Two cranks on each side of a mower raise its deck, and this link makes the rear one follow the front one through 43 degrees. Both cranks are 8 mm plates in one plane, with 10.3 mm eyes 380 mm apart. A second plate stands 22 mm outboard of the front crank's outer face, so the link has to run in that gap. In normal work it only pulls. The worst pull is 4,200 N, when someone lifts the machine by the nose of its deck. Wet grass and dust reach it. A dealer must be able to take it off with hand tools; 600 are needed a year.

Forked ends would add fittings and pins, so the link is a single 10 mm rod whose two ends are bent into hooks that pass straight through the eyes.

The price is an offset pull. With a bend radius of 12.5 mm, the rod's axis runs 11.5 mm outside the cranks' faces, or 15.5 mm from the middle of the plates. Bending is 4,200 x 15.5 / 98 = 664 MPa, and the direct pull adds 53 MPa. S355 would yield at half that. I use 42CrMo4, bent and drilled soft, then hardened and tempered to yield at about 900 MPa.

The rod keeps 5.5 mm from the outer plate. Each hook reaches 30 mm from the axis and has a 3 mm cross hole at 23.5 mm. A spring pin there holds a 2 mm washer against the crank with about 0.5 mm of play, and can be driven out on site.

The model, in OpenSCAD:

```openscad
// Link rod. Runs along Y; the hooks point to +X. Hardened and tempered: a hook yields at a pull of 5300 N, and lifting the machine by the deck's nose gives 4200.

$fn = 96;

PIVOT_PITCH = 380;
LINK_D = 10;
LINK_BEND = 12.5;
LINK_HOOK = 30;
LINK_PIN_AT = 23.5;
LINK_PIN_D = 3;

eps = 0.01;


// The bend and the straight end of a hook, with its corner at the origin.
module hook() {
    translate([LINK_BEND, LINK_BEND, 0])
        rotate([0, 0, 180])
            rotate_extrude(angle = 90)
                translate([LINK_BEND, 0])
                    circle(d = LINK_D);
    translate([LINK_BEND - eps, 0, 0])
        rotate([0, 90, 0])
            cylinder(d = LINK_D, h = LINK_HOOK - LINK_BEND + eps);
}


module rod() {
    difference() {
        union() {
            translate([0, LINK_BEND - eps, 0])
                rotate([-90, 0, 0])
                    cylinder(d = LINK_D, h = PIVOT_PITCH - 2 * LINK_BEND + 2 * eps);
            hook();
            translate([0, PIVOT_PITCH, 0])
                mirror([0, 1, 0])
                    hook();
        }
        for (y = [0, PIVOT_PITCH])
            translate([LINK_PIN_AT, y, -LINK_D / 2 - eps])
                cylinder(d = LINK_PIN_D, h = LINK_D + 2 * eps);
    }
}

rod();
```
